Please draw the hand lever of an over-centre latch that lies along the wall of a round pan (outside radius 120.5 mm).

The datum is its pivot: a fixed bar, 4 mm across, open to the lever over 16.6 mm at mid-height. When shut, the pivot is 126.8 mm from the pan's axis. A wire loop pulls on the lever 12 mm from the pivot, at 125.8 mm from the pan's axis. The loop's ends are 2 mm wire, coming in from above and below to 1.5 mm from mid-height, and they need room to tilt. Its legs are 29 mm apart inside, and the lever passes between them.

The loop pulls toward the pivot with up to 200 N. Moving the lever takes up to 380 N·mm, and a finger should need no more than 15 N. A careless push may reach 40 N. Wet kitchen, 200 °C, no loose pins, 200,000 a year.

With no loose pins allowed, both joints are curled from the lever's own 1.2 mm 304 sheet. The middle 16 mm runs on as a nose, wrapped 300° round the bar with 0.1 mm of play. Two knuckles lanced beside it, 12 mm back, take the wire with 0.2 mm all round for tilt. The wire presses into the knuckles' closed side, and the bar bears near the nose's free end.

The lever reaches 52.5 mm from the pivot. A finger at 45 mm needs 380 / 45 = 8.4 N before friction, and the end stands about 8 mm off the wall. At 23 mm wide it passes the loop's legs with 3 mm each side.

Under 40 N a flat strip would see 40 × 33 / 3.84 = 340 MPa beside the knuckles, above soft 304's 210 MPa. A round-crowned rib, 38 × 11 mm and 2 mm high, brings that to about 155 MPa, though the curls may still yield locally. In soft 304 that is enough only when cold: at 200 °C it keeps about 127 MPa, so a 40 N push on a hot pan could bend the lever for good. The sheet is therefore 304 cold-rolled to a yield of at least 350 MPa, which keeps about 350 × 127 / 210 = 210 MPa hot. The rib is still needed, as the flat strip's 340 MPa is above that too. This sheet still bends to the knuckles' inside radius of 1.2 mm, which is its own thickness. Each side has a notch 32 mm from the pivot.

It is blanked and pressed, and the curls are closed at assembly.

CAD program (CadQuery, mm):

```python
"""Lever. The origin is on the pivot's axis at mid-height; y points up the pan's wall, and z away from it.
When shut, the lever is turned 12° about y from the wall's direction at the pivot, its free end toward the wall."""

from math import atan, cos, pi, radians, sin
import cadquery as cq

LEVER_SHEET = 1.2  # 304, cold-rolled to a yield of at least 350 MPa
PLAY = 0.1  # all round, in the nose
BAR_D = 4
LEVER_L = 52.5
LEVER_W = 23
LEVER_CORNER = 5
NOSE_W, NOSE_WRAP = 16, 300
CRANK = 12  # bar to knuckles
KNUCKLE_R, KNUCKLE_WRAP = 1.2, 295  # the loop's ends have room to tilt in the knuckles
LANCE = 0.1  # the cut between knuckle and nose
NOTCH_X, NOTCH_W, NOTCH_DEPTH, NOTCH_R, NOTCH_EDGE = 32, 10, 5.5, 3.5, 3
RIB_X, RIB_L, RIB_W, RIB_H, RIB_ROOT = 22.5, 38, 11, 2, 2
NOSE_R = BAR_D / 2 + PLAY
FINGER = [  # one side of the lever, from its end to the knuckle
    (-LEVER_L, LEVER_W / 2),
    (-NOTCH_X - NOTCH_W / 2, LEVER_W / 2),
    (-NOTCH_X, LEVER_W / 2 - NOTCH_DEPTH),
    (-NOTCH_X + NOTCH_W / 2, LEVER_W / 2),
]


def both_sides(corners):
    """The corners, and their mirror image about the x axis."""
    return [*corners, *[(x, -y) for x, y in reversed(corners)]]


def on_arc(centre, radius, angle):
    """The point on a circle at this angle, clockwise from the top."""
    return (centre[0] + radius * sin(angle), centre[1] + radius * cos(angle))


def lever_corners(knuckle, nose):
    """One side of the lever's front, with knuckle and nose starting at these x."""
    return [(knuckle, LEVER_W / 2), (knuckle, NOSE_W / 2), (nose, NOSE_W / 2)]


def lever_rib():
    """The lever's round-crowned rib, one sheet thick; z = 0 is the sheet's underside."""
    slope = 2 * atan(2 * RIB_H / RIB_W)
    end = (RIB_L - RIB_W) / 2
    t = LEVER_SHEET / 2
    crown_r = RIB_W / 2 / sin(slope) - RIB_ROOT
    crown = (0, RIB_H + t - crown_r)
    root = (RIB_W / 2, t + RIB_ROOT)
    half = (
        cq.Workplane("YZ", origin=(end, 0, 0))
        .moveTo(0, RIB_H + LEVER_SHEET)
        .threePointArc(on_arc(crown, crown_r + t, slope / 2), on_arc(crown, crown_r + t, slope))
        .threePointArc(on_arc(root, RIB_ROOT - t, pi + slope / 2), (RIB_W / 2, LEVER_SHEET))
        .lineTo(RIB_W / 2, 0)
        .threePointArc(on_arc(root, RIB_ROOT + t, pi + slope / 2), on_arc(crown, crown_r - t, slope))
        .threePointArc(on_arc(crown, crown_r - t, slope / 2), (0, RIB_H))
        .close()
    )
    straight = half.extrude(-2 * end)
    cap = half.toPending().revolve(180, (0, 0, 0), (0, -1, 0))
    rib = straight.union(cap)
    return rib.union(rib.rotate((0, 0, 0), (0, 0, 1), 180))


def lever_curl(x, y, radius, wrap, width):
    """The nose or a knuckle, from y towards -y."""
    centre = (x, NOSE_R - radius)
    outer = radius + LEVER_SHEET
    wrap = radians(wrap)
    return (
        cq.Workplane("XZ", origin=(0, y, 0))
        .moveTo(*on_arc(centre, outer, 0))
        .threePointArc(on_arc(centre, outer, wrap / 2), on_arc(centre, outer, wrap))
        .lineTo(*on_arc(centre, radius, wrap))
        .threePointArc(on_arc(centre, radius, wrap / 2), on_arc(centre, radius, 0))
        .close()
        .extrude(width)
    )


knuckle_w = (LEVER_W - NOSE_W) / 2 - LANCE

lever = (
    cq.Workplane("XY", origin=(0, 0, NOSE_R))
    .polyline(both_sides([*FINGER, *lever_corners(-CRANK, 0)]))
    .close()
    .extrude(LEVER_SHEET)
)
lever = lever.edges("|Z").edges("<X").fillet(LEVER_CORNER)
lever = (
    lever.edges("|Z")
    .filter(lambda e: abs(e.Center().x + NOTCH_X) < 0.01)
    .fillet(NOTCH_R)
)
lever = (
    lever.edges("|Z")
    .filter(lambda e: abs(abs(e.Center().x + NOTCH_X) - NOTCH_W / 2) < 0.01)
    .fillet(NOTCH_EDGE)
)

slot = (
    cq.Workplane("XY", origin=(-RIB_X, 0, NOSE_R))
    .slot2D(RIB_L, RIB_W)
    .extrude(LEVER_SHEET)
)
lever = lever.cut(slot).union(lever_rib().translate((-RIB_X, 0, NOSE_R)))

lever = lever.union(lever_curl(0, NOSE_W / 2, NOSE_R, NOSE_WRAP, NOSE_W))
for y in (-NOSE_W / 2 - LANCE, LEVER_W / 2):
    lever = lever.union(lever_curl(-CRANK, y, KNUCKLE_R, KNUCKLE_WRAP, knuckle_w))

result = lever
```
